- Plain bearing for the arm that carries a drive wheel. Two are used per arm, pressed in from opposite faces.
- Housing: a 26.00 mm hole through 40 mm of aluminium.
- Pin: hardened and tempered steel, 19.95 mm, fixed in a fork whose cheeks stand 44 mm apart, centred on the arm.
- The bushes must also keep the aluminium off the cheeks when the wheel is pushed sideways.
- Motion: slow rocking between -3° and +3.5°, never a full turn.
- Load: the wheel stands 55 mm to one side of the arm, which puts up to about 2.5 kN on one bush at full pull.
- Indoors, some dust, rarely greased.
- 600 a year, for 150 robots.

Slow rocking under load with little grease calls for phosphor bronze, and a small round part is simply turned from bar.

The barrel is 15 mm long, so two bushes leave 10 mm between them in the 40 mm arm and bear near its faces, where they resist tilting best. With about 16 mm of bore in contact, 2,500 / (20 x 16.3) gives 7.7 MPa, which is modest for bronze.

A collar of 32 mm, 1.9 mm thick, takes the side thrust. Two collars and the arm make 43.8 mm, which leaves 0.2 mm in the fork.

The outside is 26.07 mm, a 0.07 mm press fit. Pressing closes the bore by about 0.04 mm, so I bore it to 20.04. It ends at 20.00 and leaves 0.05 mm of play on the pin without reaming in place. A 0.5 mm chamfer starts it into the hole.

The model, in CadQuery:

```python
"""Pivot bush."""

import cadquery as cq

PIVOT_D = 20
PIVOT_BUSH = (26, 15, 32, 1.9)
BUSH_FIT, BUSH_CLOSING = 0.07, 0.04  # a bush's interference, and how far its bore closes when it is pressed in


def turned(profile):
    """A body about z through corners (radius, z)."""
    return cq.Workplane("XZ").polyline(profile).close().revolve(360, (0, 0), (0, 1))


def bush_profile(bore, bush):
    outer, length, collar, lip = bush
    r, b = (outer + BUSH_FIT) / 2, (bore + BUSH_CLOSING) / 2
    return [(b + 0.3, -lip), (collar / 2, -lip), (collar / 2, 0), (r, 0), (r, length - 0.5), (r - 0.5, length), (b + 0.3, length), (b, length - 0.3), (b, 0.3 - lip)]


result = turned(bush_profile(PIVOT_D, PIVOT_BUSH))
```
